This is the pushing face of a 3 kg sumo robot: it leans back at 75° to the floor, takes 45 N head-on anywhere across its width, and shields wheels that reach 54 mm above the floor. Seen from the front and measured from the middle of its lower edge, which is 5 mm up, it seats on two upright bars 6 mm wide at ±50 mm, tapped 4-40 at heights 9 and 35, and holds an edge sensor behind each corner by a screw at ±83.5, height 9. Each sensor has a trimmer 6.5 mm left of its screw and 15 mm above it, to be turned from the front, and a 3.6 mm locating peg 9.7 mm above the screw on the same line; the class allows 200 mm of width, and we need 300 a year.

A pushing face should bend and spring back rather than dent, so this is 3 mm polycarbonate, laser-cut flat with every hole in the same pass.

It is 198 mm wide, inside the 200 mm limit. Its 58 mm of height, leaned at 75°, reaches 61 mm over the floor and covers the wheels.

With 45 N midway between the bars, the stress is 45 × 100 / 4 / 87 = 13 MPa. A push at either end is worse: the section through two screw holes sees 45 × 49 / 77.4 = 28 MPa, about half of yield. That holds level with the bars' middle; a blow on a lower corner has to be tested.

One 4 x 11 mm slot in front of each sensor does two jobs: the peg stands in its lower end, and a screwdriver reaches the trimmer through the rest. The lower edge is left square, as the laser cuts it.

CAD program (OpenSCAD, mm):

```openscad
// Scoop.

$fn = 96;

LEFT = -1;
RIGHT = 1;
SIDES = [LEFT, RIGHT];
SCREW_HOLE = 3.2;
SHEET = 3;
BAR_Y = 50;
PANEL_HALF_W = 99;
EDGE_R = 1;
SCOOP_H = 58;
SCOOP_BAR_AT = 22;
SCOOP_BAR_FACE_HOLES = [-13, 13];
SENSOR_Y = 83.5;
SENSOR_AT = 9;
// from each sensor's screw to the slot over its trimmer
TRIM_SLOT_ASIDE = -6.5;
TRIM_SLOT_UP = 13;
TRIM_SLOT_L = 11;
TRIM_SLOT_W = 4;

module trim_slot() {
    hull()
        for (end = [-1, 1])
            translate([0, end * (TRIM_SLOT_L - TRIM_SLOT_W) / 2])
                circle(d = TRIM_SLOT_W);
}

module scoop() {
    linear_extrude(height = SHEET)
        difference() {
            offset(r = EDGE_R)
                offset(delta = -EDGE_R)
                    translate([-PANEL_HALF_W, 0])
                        square([2 * PANEL_HALF_W, SCOOP_H]);

            for (side = SIDES, up = SCOOP_BAR_FACE_HOLES)
                translate([side * BAR_Y, SCOOP_BAR_AT + up])
                    circle(d = SCREW_HOLE);

            for (side = SIDES)
                translate([side * SENSOR_Y, SENSOR_AT]) {
                    circle(d = SCREW_HOLE);
                    translate([TRIM_SLOT_ASIDE, TRIM_SLOT_UP])
                        trim_slot();
                }
        }
}

scoop();
```
